This part carries a toy robot's head on its body and is the fixed base for a face drum. The helmet grips a 53 mm rim between z = 44.2 and 45.3 above the soles, with a 2 mm key in front; the body's top, 2 mm thick and level at z = 42.85, has a hole 14.2 wide that reaches 11.2 forward and 10.2 back of the axis, and its halves close round the neck, which must resist a 90 N pull. On the axis turns the drum, with a 9.4 bore, and a rotor with a 5.2 skirt comes down 4 mm and must be turned 60° by its three lugs, 1.6 thick, 4 high and centred at z = 55.5 at rest, at radii of 2.8 to 4.2; beneath it stands a 3.3 spring, shut in from below by a cap with holes (x to the right as seen from the front, y to the back) at (−3.1, 3.1) and (3.1, −3.1), and a 1 mm ring-shaped board lies round the drum's bearing with holes at (±14, 8.5) and five wires to pass down; 200,000 a year.

Keeping drum, rotor and spring on one line matters most, so one ABS moulding guides all three.

A central post carries the drum on a 9.1 mm journal, 3 mm long. The top of the post has three ramps that turn the lugs, and its bore of about 5.5 mm guides the rotor's skirt. A narrower bore below holds the spring. The rim is 1.1 mm thick, and the disc thickens toward its seat on the body.

Below hangs a hollow neck with two hooks, 12 mm wide and 1.8 mm thick, that catch under the body's top. A straight 90 N pull gives 45 N × 2 mm / 4.5 mm³ = 20 MPa in the neck's wall. The disc is open above each hook, so the core reaches through and the mould needs no slide.

Two studs above and two below are heat-staked over board and cap. A 9.2 × 3.3 mm slot passes the wires, and a notch in the rim fits the helmet's key.

The part in CadQuery (millimetres):

```python
"""Head floor."""

import math
import cadquery as cq

SIDES = (-1, 1)
DRAFT = 0.6
WALL = 2.0  # helmet and torso
THIN = 1.2  # inner mouldings
TRAP_PLAY = 0.15  # round what the two halves of a shell trap
STUD_D = 1.6
STAKE_D = 2.6
STAKE_HIGH = 0.6
LEDGE_R = 24
FLOOR_KEY = 2
FACES, STROKE, RAMP_DROP = 3, 4, 2.4
STEP = 360 / FACES
RAMP_R = (2.8, 4.2)
RAMP_LEAD, RAMP_VALLEY, RAMP_OVERRUN = 13, 3.5, 6  # degrees: a tip before a lug at rest, a valley behind it, and the lower ramps' run past the stop
RAMP_ROOT = 2.6
LUG_D = 1.6
LUG_HIGH = 4
LUG_Z = 55.5
LUG_RISE = (LUG_HIGH - LUG_D) / 2
ROTOR_Z = (-5, 2.6)
SPRING_BORE = 3.6
JOURNAL_D = (9.1, 9.5)
JOURNAL_LONG = 3
FLOOR_Z, FLOOR_T, FLOOR_D, FLOOR_SEAT_R = 44.2, 1.1, 53, 13  # at its rim; it thickens toward its seat on the torso
FLOOR_TOP = FLOOR_Z + FLOOR_T
NECK_X, NECK_Y, NECK_WALL, NECK_HOOK = 7, (-11, 10), 1.6, (2, 12, 1.8)  # hook: reach, width, thickness
WIRE_SLOT = (4.6, (-9.2, -5.9))  # half length, y
CAP_STUDS = [(-3.1, 3.1), (3.1, -3.1)]
PCB_T = 1.0
DISC_STUDS = [(-14, 8.5), (14, 8.5)]
DISC_TOP = FLOOR_TOP + PCB_T
BELLY = [(8.1, 8, -1.5), (9.3, 16.5, -0.7), (11.4, 22.4, 0), (14.2, 26.4, 0), (18, 30.7, 0)]
CHEST = [BELLY[-1], (23.5, 30.45, 0.7), (29, 29.75, 1.6), (34.5, 28.55, 2.8), (40.1, 26.8, 4)]
YOKE = [CHEST[-1], (42.2, 22.5, 2), (42.85, 17, 0.7)]
TORSO_TOP = YOKE[-1][0]
NECK_UNDER = TORSO_TOP - WALL - TRAP_PLAY  # the top of the neck's hooks


def tan(degrees):
    return math.tan(math.radians(degrees))


def peg(d, z0, z1, at=(0, 0), draft=DRAFT):
    """A round boss or bore along z at (x, y), d across at z0, that widens by its draft toward z1."""
    if not draft:
        return cq.Workplane(origin=(*at, z0)).circle(d / 2).extrude(z1 - z0)
    high = abs(z1 - z0)
    way = cq.Vector(0, 0, math.copysign(1, z1 - z0))
    return cq.Workplane(obj=cq.Solid.makeCone(d / 2, d / 2 + high * tan(draft), high, cq.Vector(*at, z0), way))


def block(x, y, z, draft=DRAFT, r=0):
    """A box over three spans that widens by its draft from the first end of the z span to the second; r rounds it."""
    wide, deep, rise = abs(x[1] - x[0]), abs(y[1] - y[0]), z[1] - z[0]
    base = cq.Workplane(origin=(sum(x) / 2, sum(y) / 2, z[0]))
    if not draft:
        box = base.rect(wide, deep).extrude(rise)
        return box.edges("|Z").fillet(r) if r else box
    start, end = [
        cq.Sketch().rect(wide + 2 * more, deep + 2 * more).vertices().fillet(r + more)
        for more in (0, abs(rise) * tan(draft))
    ]
    return base.placeSketch(start, end.moved(cq.Location(cq.Vector(0, 0, rise)))).loft(ruled=True)


def span(s, values):
    """The values times s: on one side, or, with SIDES, so far to both."""
    return tuple(s * v for v in values)


def stud(at, z0, z1, d=STUD_D, head=(STAKE_D, STAKE_HIGH)):
    """A stud from z0 through a plate to z1, with its head staked."""
    way = math.copysign(1, z1 - z0)
    return peg(d, z0, z1, at, 0).union(peg(head[0], z1, z1 + way * head[1], at, 0))


def ramps(overrun=0):
    """A crown whose teeth point up, about a lug that lies on a ramp at z = 0 on the x axis. A lug that comes down is turned anticlockwise.
    Both flanks slope, so a face that is turned by hand clicks over."""
    fall, (r0, r1) = RAMP_DROP / (STEP / 2), RAMP_R
    under = LUG_D / 2 * math.hypot(1, math.degrees(fall) / r0) + 0.02
    tip, valley = STEP / 2 + RAMP_LEAD, RAMP_VALLEY + overrun
    high, low = tip * fall - under, -valley * fall - under

    def section(a, z):
        c, s = math.cos(math.radians(a)), math.sin(math.radians(a))
        corners = [(r0 - 0.5, -RAMP_ROOT - 1), (r1 + 0.5, -RAMP_ROOT - 1), (r1 + 0.5, z), (r0 - 0.5, z)]
        return cq.Wire.makePolygon([cq.Vector(r * c, r * s, h) for r, h in corners], close=True)

    def flank(a0, a1, z0, z1):
        return cq.Solid.makeLoft([section(a0 + (a1 - a0) * k / 6, z0 + (z1 - z0) * k / 6) for k in range(7)])

    tooth = flank(-tip, valley, high, low), flank(valley, STEP - tip, low, high)
    return [t.rotate(cq.Vector(0, 0, 0), cq.Vector(0, 0, 1), STEP * k) for k in range(FACES) for t in tooth]


valley, (reach, wide, thick) = LUG_Z - LUG_RISE - STROKE, NECK_HOOK
foot, rim, r, land = NECK_UNDER - thick, FLOOR_D / 2, JOURNAL_D[0] / 2, FLOOR_TOP + JOURNAL_LONG

teeth = [
    t.rotate(cq.Vector(0, 0, 0), cq.Vector(0, 0, 1), STEP / 2).translate(cq.Vector(0, 0, valley))
    for t in ramps(RAMP_OVERRUN)
]
crown = (
    peg(2 * RAMP_R[1] + 2, FLOOR_TOP, valley - RAMP_ROOT, draft=0)
    .union(cq.Workplane().newObject(teeth))
    .intersect(peg(2 * RAMP_R[1], LUG_Z, FLOOR_TOP))
)

# disc, and the drum's lower journal
disc = (
    cq.Workplane("YZ")
    .polyline([
        (0, TORSO_TOP), (FLOOR_SEAT_R, TORSO_TOP), (LEDGE_R - 0.5, FLOOR_Z), (rim, FLOOR_Z), (rim, FLOOR_TOP),
        (r + 0.02, FLOOR_TOP), (r - 0.02, land - 0.3), (RAMP_R[1] - 0.2, land + 0.2), (0, land + 0.2),
    ])
    .close()
    .revolve(360, (0, 0, 0), (0, 1, 0))
)

floor = (
    crown.union(disc)
    .union(block(span(NECK_X - 0.05, SIDES), NECK_Y, (foot, FLOOR_Z), r=3))
    .union(block(span(NECK_X + reach, SIDES), span(wide / 2, SIDES), (foot, NECK_UNDER), 0))
    .cut(block(span(NECK_X - NECK_WALL, SIDES), (NECK_Y[0] + NECK_WALL, NECK_Y[1] - NECK_WALL), (FLOOR_Z, foot - 1), r=1.4))
)
for s in SIDES:  # over each hook the floor is open, so that the mould needs no slide
    floor = floor.cut(block(span(s, (NECK_X + 0.02, NECK_X + reach + 0.2)), span(wide / 2 + 0.2, SIDES), (NECK_UNDER, FLOOR_TOP + 1), 0))
floor = (
    floor.cut(block(span(WIRE_SLOT[0], SIDES), WIRE_SLOT[1], (FLOOR_Z - 0.1, FLOOR_TOP + 0.1), 0, 1.2))
    .cut(block(span(FLOOR_KEY / 2 + 0.1, SIDES), (-LEDGE_R - 0.8, -30), (FLOOR_Z - 1, FLOOR_TOP + 1), 0))
    .cut(peg(2 * RAMP_R[0] - 0.1, LUG_Z + ROTOR_Z[0] - STROKE - 0.3, LUG_Z))  # guides the rotor
    .cut(peg(SPRING_BORE, FLOOR_Z - 0.1, valley))
)
for at in DISC_STUDS:
    floor = floor.union(stud(at, FLOOR_TOP, DISC_TOP))
for at in CAP_STUDS:
    floor = floor.union(stud(at, FLOOR_Z, FLOOR_Z - THIN))

result = floor
```
